Two covers of an indoor robot meet at a bowed seam on the front left. One piece fills the seam neatly and carries the upper front catch of the removable side cover, which lies behind the seam.

Datum: axle centre on the floor; x rearward, y right, z up.

- Seam centre, an arc through (x, z) = (−204, 45), (−234, 180), (−188, 380); gap 9, measured along x like every width across the seam. This piece serves z = 225 to 375.
- Outer surface: half-width 250, nose radius 345 about x = 8, corner radius 165; inset 0 at z = 180, 21 at 415, 11 at 10. Covers are 3 mm thick.
- The catch meets a steel bracket with its face at y = −208, centred on x = −184: a 15 x 5 magnet (40 N) at z = 359, and a slot 12.5 wide and 5 high at z = 346.
- The side cover comes off by hand, taking this piece along.
- Yearly need: 150.

The piece leaves with the side cover, so it is bonded behind that cover and only lies next to the other one.

A flange 2.35 mm thick reaches 24 mm behind the seam's centre line, which gives 19.5 mm of bond under the cover. A bead 8 mm wide rises from it into the 9 mm gap, with 0.5 mm free on each side. It ends 1.2 mm below the outer surface, so the seam reads as an even shadow line, and small errors between the covers do not show as a step.

On the back, a 19 mm boss brings the magnet flush with the bracket. A peg of 12 x 4.5 mm, 7 mm long and chamfered at the tip, finds the slot below it with 0.5 mm of play. It locates the cover and takes its weight.

The broad faces of flange and bead follow a double curve. Printing in PA12 powder makes flange, bead and catch together, without a mould.

CAD program (FreeCAD, mm):

```python
"""Left upper strip."""

import math
import FreeCAD as App
import Part
from FreeCAD import Vector

BOND = 0.15  # glue line
END_R, NOSE_BACK, HALF_W = 345, 8, 250  # the tail is an arc about the turning centre, the nose the same arc set back
NOSE_R, TAIL_R = 165, 115  # corner radii
SKIN_T = 3
HULL_ROWS = ((10, 11), (180, 0), (415, 21))  # height, inset from the widest plan
SKIN_Z1 = 374.5
SEAM, SEAM_W = ((204, 45), (234, 180), (188, 380)), 9  # x, z on the bowed seams
SLOT_Z1 = 225
MAGNET_UP = 16
PEG_W = 12
PEG_T = 4.5
PEG_L = 7
PEG_UP = 29
MAGNET_D, MAGNET_T = 15, 5  # about 40 N each
SIDE_KEEPER_Y = 208
HIGH_KEEPER_X = 184
ADAPTER_Z = 375


def arc(x, y, z, r, start, end):
    """A level arc about a centre, between two angles."""
    return Part.Arc(*[
        Vector(x + r * math.cos(a), y + r * math.sin(a), z)
        for a in (start, (start + end) / 2, end)
    ]).toShape()


def plan(inset, z):
    """The covers' outline seen from above, moved in by the inset."""
    nose_y, tail_y = HALF_W - NOSE_R, HALF_W - TAIL_R
    nose_x = NOSE_BACK - math.sqrt((END_R - NOSE_R) ** 2 - nose_y ** 2)
    tail_x = math.sqrt((END_R - TAIL_R) ** 2 - tail_y ** 2)
    nose_a = math.atan2(nose_y, NOSE_BACK - nose_x)
    tail_a = math.atan2(tail_y, tail_x)
    half_w = HALF_W - inset
    return Part.Wire([
        arc(tail_x, -tail_y, z, TAIL_R - inset, -math.pi / 2, -tail_a),
        arc(0, 0, z, END_R - inset, -tail_a, tail_a),
        arc(tail_x, tail_y, z, TAIL_R - inset, tail_a, math.pi / 2),
        Part.LineSegment(Vector(tail_x, half_w, z), Vector(nose_x, half_w, z)).toShape(),
        arc(nose_x, nose_y, z, NOSE_R - inset, math.pi / 2, math.pi - nose_a),
        arc(NOSE_BACK, 0, z, END_R - inset, math.pi - nose_a, math.pi + nose_a),
        arc(nose_x, -nose_y, z, NOSE_R - inset, math.pi + nose_a, 3 * math.pi / 2),
        Part.LineSegment(Vector(nose_x, -half_w, z), Vector(tail_x, -half_w, z)).toShape(),
    ])


def hull(depth=0):
    """The base's bulging body, that far under its outer face."""
    return Part.makeLoft([plan(inset + depth, z) for z, inset in HULL_ROWS], True, False)


def magnet_boss():
    """A boss from the keeper outward, with the magnet's pocket and the peg."""
    x, y = -HIGH_KEEPER_X, -SIDE_KEEPER_Y
    magnet_z = ADAPTER_Z - MAGNET_UP
    low_z = ADAPTER_Z - PEG_UP - PEG_T / 2
    out = Vector(0, -1, 0)

    peg = Part.makeBox(PEG_W, PEG_L, PEG_T, Vector(x - PEG_W / 2, y, low_z))
    tip = [e for e in peg.Edges if abs(e.CenterOfMass.y - (y + PEG_L)) < 1e-6]
    peg = peg.makeChamfer(1.2, tip)
    web = Part.makeBox(PEG_W, 60, magnet_z - low_z, Vector(x - PEG_W / 2, y - 60, low_z))
    rod = Part.makeCylinder(MAGNET_D / 2 + 2, 60, Vector(x, y, magnet_z), out)
    pocket = Part.makeCylinder((MAGNET_D + 0.2) / 2, MAGNET_T, Vector(x, y, magnet_z), out)
    return peg.multiFuse([web, rod]).removeSplitter().cut(pocket)


STRIP_HIGH = (SLOT_Z1 + 1, SKIN_Z1 - 0.5)


def bow(inner):
    """A bowed band along the front seam, from the inner offset to the strip's front edge."""
    outer = SEAM_W / 2 - 0.5
    front, rear = [
        [Vector(-(x + grow), -SIDE_KEEPER_Y, z) for x, z in SEAM]
        for grow in (outer, inner)
    ]
    outline = Part.Wire([
        Part.Arc(*front).toShape(),
        Part.LineSegment(front[2], rear[2]).toShape(),
        Part.Arc(*rear).toShape(),
        Part.LineSegment(rear[0], front[0]).toShape(),
    ])
    band = Part.Face(outline).extrude(Vector(0, SIDE_KEEPER_Y - END_R, 0))
    low, high = STRIP_HIGH
    return band.common(Part.makeBox(END_R, END_R, high - low, Vector(-END_R, -END_R, low)))


bead = bow(0.5 - SEAM_W / 2).common(hull(1.2))
bosses = magnet_boss().common(hull(SKIN_T + 1))

strip = bow(-24).common(hull(SKIN_T + BOND))
strip = strip.fuse(bead).removeSplitter()
strip = strip.cut(hull(SKIN_T + 2.5))
strip = strip.fuse(bosses).removeSplitter()

result = strip
Part.show(result)
```
